As a withdrawable breaker is racked 200 mm into its cabinet, it has to lift the shutters that cover the live contacts. One bracket on each side of the frame meets the cabinet's shutter linkage.

Datum: the breaker's middle (x), its front cover's face (y), the wheels' lowest line (z).

- Frame: two M8 points on each side, on faces at x ±294, at y 296 and 368, z 100.
- Linkage: wants rearward-facing pads at y 458, each about 20 mm wide, above and below a centre line at z 116 and reaching 55 mm from it.
- Outer limit: the wheels, at x ±326.
- Live contact heads: 68 mm across, axes at x ±210, z 284, starting at y 563. Keep 120 mm of air.

Allow 200 N from the linkage in any direction. People handle the breaker on a trolley, so hands will touch these edges. Make 4,000 a year.

I use a channel because it reaches 90 mm past the last bolt and must not twist. It is laser-cut from 3 mm S235 and bent, with its 82 mm web against the frame and 27 mm flanges pointing outward to x 321, inside the wheels' line.

A bare 3 mm edge would dig into the linkage. So the rear end of each flange is bent outward into a tab 21 mm wide, which gives the two pads at y 458. The tabs start 6 mm from the web's back, where the flange's own bend ends, so the bends don't run into each other.

The nearest tab corner is about 155 mm from a live contact head, more than the 120 mm asked.

The web has four 9 mm holes, 16 mm above and below its centre line, though only two are used. The same bracket, turned over, therefore fits the other side. The pieces are tumbled to take off sharp edges, then powder-coated.

CAD program (build123d, mm):

```python
"""Shutter bracket. Channel that lifts the cabinet's shutters, with a tab bent from each flange.

Drawn for the right side: x runs outward from the web's back (x 294 in the brief), z upward from the centre line (z 116); y is the brief's own.
"""

from math import acos, atan2, cos, degrees, radians, sin, tan
from build123d import *

CUT = Mode.SUBTRACT
PX = (1, 0, 0)
PY = (0, 1, 0)
NY = (0, -1, 0)
PZ = (0, 0, 1)
SIDES = (-1, 1)


def polar(centre, radius, angle):
    return centre[0] + radius * cos(radians(angle)), centre[1] + radius * sin(radians(angle))


def bearing(a, b):
    """Direction from a to b, in degrees."""
    return degrees(atan2(b[1] - a[1], b[0] - a[0]))


BRACKET_H = 82
BRACKET_T = 3
BRACKET_BOLT_YS, BRACKET_BOLT_DROP = (296, 368), 16


def outline(points):
    """A face through the corners (u, v), or (u, v, radius) where a corner is rounded."""
    marks = []
    for before, corner, after in zip(points[-1:] + points[:-1], points, points[1:] + points[:1]):
        here = Vector(corner[:2])
        if len(corner) < 3 or not corner[2]:
            marks.append([here])
            continue
        a, b = (Vector(before[:2]) - here).normalized(), (Vector(after[:2]) - here).normalized()
        half = acos(a.dot(b)) / 2
        run = corner[2] / tan(half)
        marks.append([here + a * run, here + (a + b).normalized() * corner[2] * (1 / sin(half) - 1), here + b * run])
    if sum(p[0] * q[1] - q[0] * p[1] for p, q in zip(points, points[1:] + points[:1])) < 0:
        marks = [m[::-1] for m in marks[::-1]]
    edges = []
    for mark, following in zip(marks, marks[1:] + marks[:1]):
        if len(mark) == 3:
            edges.append(Edge.make_three_point_arc(*mark))
        if (following[0] - mark[-1]).length > 1e-6:
            edges.append(Edge.make_line(mark[-1], following[0]))
    return Face(Wire(edges))


def faces_of_sheet(line, t, r):
    """Both faces of a bent sheet that lies to the right of the line, with inner bend radius r."""
    ways = [bearing(a, b) for a, b in zip(line, line[1:])]
    near, far = [], []
    for point, come, go in zip(line, ways[:1] + ways, ways + ways[-1:]):
        bend = (go - come + 180) % 360 - 180
        near.append((*point, bend and (r if bend > 0 else r + t)))
        far.append((*polar(point, t / cos(radians(bend / 2)), come + bend / 2 - 90), bend and (r + t if bend > 0 else r)))
    return near, far


def folded(line, t, r=None):
    """Section of a bent sheet; the inner bend radius is one thickness unless given."""
    near, far = faces_of_sheet(line, t, r or t)
    return near + far[::-1]


def prism(axis, start, end, points, mode=Mode.ADD):
    """An outline extruded along an axis; it is given in (y, z), (x, z) or (x, y)."""
    plane, way = {"x": (Plane.YZ, PX), "y": (Plane.XZ, PY), "z": (Plane.XY, PZ)}[axis]
    extrude(Pos(Vector(way) * start) * (plane * outline(list(points))), end - start, dir=way, mode=mode)


def on(point, way):
    """A place whose z axis points the given way; its x axis points forward if that way is sideways, else to the right."""
    return Location(Plane(point, x_dir=NY if way[0] else PX, z_dir=way))


def rod(d, point, way, length, mode=Mode.ADD):
    add(Solid.make_cylinder(d / 2, length, Plane(on(point, way))), mode=mode)


def drill(d, point, way, depth):
    rod(d, point, way, depth, CUT)


h, t, width, front, web_end, rear, tab = BRACKET_H / 2, BRACKET_T, 27, 271, 451, 458, 14
with BuildPart() as p:
    prism("y", front, web_end, folded([(width, -h), (0, -h), (0, h), (width, h)], t))
    for s in SIDES:
        ear = [(y, s * z, r) for y, z, r in folded([(web_end, h), (rear - t, h), (rear - t, h + tab)], t)]
        prism("x", 2 * t, width, ear)
        for x, inward in ((2 * t, 5), (width, -5)):
            prism("y", rear - t, rear, [(x, s * (h + tab)), (x + inward, s * (h + tab)), (x, s * (h + tab - 5))], CUT)
        for y in BRACKET_BOLT_YS:
            drill(9, (0, y, s * BRACKET_BOLT_DROP), PX, t)

result = p.part
```
